- Floor of a lifting drone's battery cage: six 12.3 kg packs above, winch below. 20 a year, outdoors.
- Datum: centre, top face; angles from +x.
- Cage frames: M6 screws at radii 190 and 320, at 30° and every 60°.
- Pack rails: M5 at radii 185 and 305, at 0° and every 60°. Beside each, an M8×1 catch 300 out, 62 left.
- Busbar box: M5 at radius 135, at 30°, 150°, 270°.
- Nine forks below, two M6 each, 12 either side of centre. Radial: radius 278 at 90°, 210°, 330°. Along x: (±115, ±47), (245, −81), (−245, 81).
- Reel brackets: M5 at (30, −161), (66, −161) and diagonally opposite.
- Regulator: M4 at (78, 74), (78, 156). Cable way: 20 mm at (20, 118).
- Keep clear: each pack's 30 mm gas vent, 342 out, 44 left.
- Snagged line: 5.9 kN down on the four forks at (±115, ±47).

The floor hangs from the frames' screws and carries the winch between them, so I want a strong plate: 5 mm 7075-T6, laser-cut, with threads and countersinks drilled afterwards in a jig. A snag puts 5,900/8 = 740 N on each winch fork screw, or up to 1.2 kN with the line at one end of the drum. Their heads are countersunk into the top face, so nothing stands up under the packs.

The outline is a hexagon 640 mm across flats with 60 mm corner radii. Each flat lies 320 mm out, and the gas vents begin at 327 mm, so they blow past the edge. The outer frame screws, at 320 mm, fall in the corners, where the plate reaches 360 mm.

Rails, box, brackets, regulator and catches screw into threads in the plate itself, which saves loose nuts. Ten windows of 110 × 44 mm take out about 0.66 kg. Two bays keep one side closed, because a fork is screwed on there.

The model, in build123d:

```python
"""Cage floor. Top face at z = 0. The two bays over the sheaves keep one side closed."""

import math
from build123d import *

ARM_COUNT = 6
AZIMUTHS = [60 * k for k in range(ARM_COUNT)]
FOOT_AZIMUTHS = [330, 90, 210]
CLEARANCE = {3: 3.4, 4: 4.5, 5: 5.5, 6: 6.6, 8: 9}
SUNK_HEAD = {4: 8.96, 5: 11.2, 6: 13.44}            # ISO 10642
FORK_SCREWS = (-12, 12)
FORK_R = 278
FLOOR_Z, FLOOR_T, FLOOR_FLAT, FLOOR_CORNER = 618, 5, 320, 60
FLOOR_WINDOW, FLOOR_WINDOW_AT = (110, 44, 12), (222, 52)
FRAME_RADII = (190, 320)
FRAME_BOLT_R = 205
RAIL_SCREWS = (185, 305)
CATCH_AT = (300, 62)
BOX_SCREWS = (135, [30, 150, 270])
WINCH_LOOM_AT = (20, 118)
CHEEK_AT = 41
CHEEK_T = 12
HANGER_X = 115
SHUNT = (70, 40, 24)
SHUNT_AT = (78, 115)
EAR = (12, 3)
REEL_AT = (48, -81, 568)
REEL_BAY = 40
REEL_FLANGE_T = 4
SERVO_L = 34
SERVO_OUTPUT = (28, 10, 2)
BRACKET_T = 4
BRACKET_SCREWS = [(-18, 20), (18, 20)]
SHEAVE_R = 245
DECK_HOLE = 20
DOWN = (Align.CENTER, Align.CENTER, Align.MAX)
FLIP = Rot(180, 0, 0)


def polar(radius, angle):
    return radius * math.cos(math.radians(angle)), radius * math.sin(math.radians(angle))


def circle_of(diameter, count, start=0):
    return [polar(diameter / 2, start + 360 * k / count) for k in range(count)]


def point(frame, x=0, y=0, z=0):
    return (frame * Pos(x, y, z)).position


CAGE = Pos(0, 0, FLOOR_Z)
BAYS_OF_CAGE = [CAGE * Rot(0, 0, a) for a in AZIMUTHS]
UNDER_FLOOR = FLOOR_Z - FLOOR_T
INNER_POSTS, OUTER_POSTS, FRAME_BOLTS = (circle_of(2 * r, ARM_COUNT, 30) for r in (*FRAME_RADII, FRAME_BOLT_R))
SIDES = [Rot(0, 0, 180), Location()]                # left and right
STRUT_FORKS = [Rot(0, 0, a) * Pos(FORK_R, 0, UNDER_FLOOR) * Rot(0, 180, 0) for a in FOOT_AZIMUTHS]
SHEAVE_FORKS = [side * Pos(SHEAVE_R, REEL_AT[1], UNDER_FLOOR) * FLIP for side in SIDES]
WINCH_FORKS = [side * Pos(x, CHEEK_AT + CHEEK_T / 2, UNDER_FLOOR) * FLIP for side in SIDES for x in (-HANGER_X, HANGER_X)]
REELS = [side * Pos(*REEL_AT) * Rot(90, 0, 0) for side in SIDES]
ON_SHUNT = Pos(*SHUNT_AT, UNDER_FLOOR) * Rot(0, 0, 90) * FLIP


def holes(places, diameter, top=0, depth=None, countersink=None):
    """Holes down from the height top: through, or blind to a depth."""
    with Locations(*[(x, y, top) for x, y in places]):
        if depth:
            Cylinder(diameter / 2, depth, align=DOWN, mode=Mode.SUBTRACT)
        else:
            Cylinder(diameter / 2, 600, mode=Mode.SUBTRACT)
        if countersink:
            Cone(0, countersink / 2, countersink / 2, align=DOWN, mode=Mode.SUBTRACT)


def in_plan(frames, places):
    return [tuple(point(frame, *place))[:2] for frame in frames for place in places]


def ears_of(size):
    return [(side * (size[0] + EAR[0]) / 2, 0) for side in (-1, 1)]


REEL_HALF = REEL_BAY / 2 + REEL_FLANGE_T
SERVO_FRONT = REEL_HALF + SERVO_OUTPUT[2]
SERVO_BACK, BRACKET_TOP = SERVO_FRONT + SERVO_L, UNDER_FLOOR - REEL_AT[2]
BRACKETS = [reel * Pos(0, 0, SERVO_BACK) for reel in REELS]
BRACKET_SEATS = [Pos(x, BRACKET_TOP - BRACKET_T, z) * Rot(90, 0, 0) for x, z in BRACKET_SCREWS]
FORK_HOLES = in_plan(STRUT_FORKS + SHEAVE_FORKS + WINCH_FORKS, [(x, 0) for x in FORK_SCREWS])
BRACKET_HOLES = in_plan(BRACKETS, [seat.position for seat in BRACKET_SEATS])
RAIL_HOLES, CATCH_HOLES = in_plan(BAYS_OF_CAGE, [(x, 0) for x in RAIL_SCREWS]), in_plan(BAYS_OF_CAGE, [CATCH_AT])
BOX_HOLES, SHUNT_HOLES = [polar(BOX_SCREWS[0], a) for a in BOX_SCREWS[1]], in_plan([ON_SHUNT], ears_of(SHUNT))

x, y = FLOOR_WINDOW_AT
with BuildPart() as floor:
    with BuildSketch() as outline:
        RegularPolygon(FLOOR_FLAT, 6, major_radius=False, rotation=30)
        fillet(outline.vertices(), FLOOR_CORNER)
        with Locations(*[Rot(0, 0, a) * Pos(x, side * y) for a in AZIMUTHS for side in (-1, 1) if a % 180 or side > 0]):
            RectangleRounded(*FLOOR_WINDOW, mode=Mode.SUBTRACT)
    extrude(amount=-FLOOR_T)
    holes(INNER_POSTS + OUTER_POSTS, CLEARANCE[6])
    holes(FORK_HOLES, CLEARANCE[6], countersink=SUNK_HEAD[6])
    holes(RAIL_HOLES + BOX_HOLES + BRACKET_HOLES, 5)
    holes(SHUNT_HOLES, 4)
    holes(CATCH_HOLES, 8)
    holes([WINCH_LOOM_AT], DECK_HOLE)

result = floor.part
```
